A small robot car needs a tyre that grips desks and hard classroom floors and stays on its rim without glue.

- Rim, measured from its middle plane: 7 mm wide, seats 51.4 mm in diameter, with a central ridge 55 mm in diameter and 2.8 mm wide.
- Tread diameter: about 60 mm, which sets the car's speed and height.
- Inboard room: 4 mm from the middle plane, because of screw ends on the gearbox.
- Load: 17 N on the floor; 80 N mm of torque at stall, without creeping round the rim.
- Fitted and replaced by hand.
- 40,000 a year.

Grip and hand fitting call for a soft, stretchy ring, so the tyre is black silicone, compression moulded.

Its bores are 2 mm under the rim's sizes: 49.4 mm on the seats and 53 mm in the channel. That is a 4% stretch. The channel is 2.8 mm wide and locks over the ridge, so the tyre can't walk sideways.

Stretch also carries the torque. The section is about 34 mm², and at a modulus near 2.5 N/mm² it pulls with some 3 N. With a friction of 0.5, 3 × 2π × 26 × 0.5 gives about 245 N mm against 80, an estimate to be tested.

The tread is moulded at 60 mm and grows by nearly 2 mm on the rim. At 7.4 mm wide, it covers the rim and stays within 3.7 mm of the middle plane. It has 160 cross grooves, 0.5 mm wide and 0.4 mm deep, and 1.2 mm rounded shoulders.

The model, in FreeCAD:

```python
"""Tyre."""

import FreeCAD as App
import Part
from FreeCAD import Vector

WHEEL_D = 60
WHEEL_WIDTH = 7.4
RIM_SEAT = 51.4
RIDGE_D, RIDGE_WIDTH = 55, 2.8  # keeps the tyre on
RIBS = 160
GROOVE_WIDTH, GROOVE_DEPTH = 0.5, 0.4
TYRE_SHOULDER = 1.2
TYRE_STRETCH = 2  # its bores are 4% under the rim's sizes; the tread is drawn at the wheel's size

seat, channel = (RIM_SEAT - TYRE_STRETCH) / 2, (RIDGE_D - TYRE_STRETCH) / 2

tyre = Part.makeCylinder(WHEEL_D / 2, WHEEL_WIDTH, Vector(0, 0, -WHEEL_WIDTH / 2))
tyre = tyre.makeFillet(TYRE_SHOULDER, [e for e in tyre.Edges if isinstance(e.Curve, Part.Circle)])
tyre = tyre.cut(Part.makeCylinder(seat, WHEEL_WIDTH, Vector(0, 0, -WHEEL_WIDTH / 2)))
tyre = tyre.cut(Part.makeCylinder(channel, RIDGE_WIDTH, Vector(0, 0, -RIDGE_WIDTH / 2)))

groove = Part.makeBox(
    2 * GROOVE_DEPTH,
    GROOVE_WIDTH,
    WHEEL_WIDTH,
    Vector(WHEEL_D / 2 - GROOVE_DEPTH, -GROOVE_WIDTH / 2, -WHEEL_WIDTH / 2),
)
tyre = tyre.cut([groove.rotated(Vector(0, 0, 0), Vector(0, 0, 1), i * 360 / RIBS) for i in range(RIBS)])

# half a pitch round, so that a rib is centred on +x
result = tyre.rotated(Vector(0, 0, 0), Vector(0, 0, 1), 180 / RIBS)
Part.show(result)
```
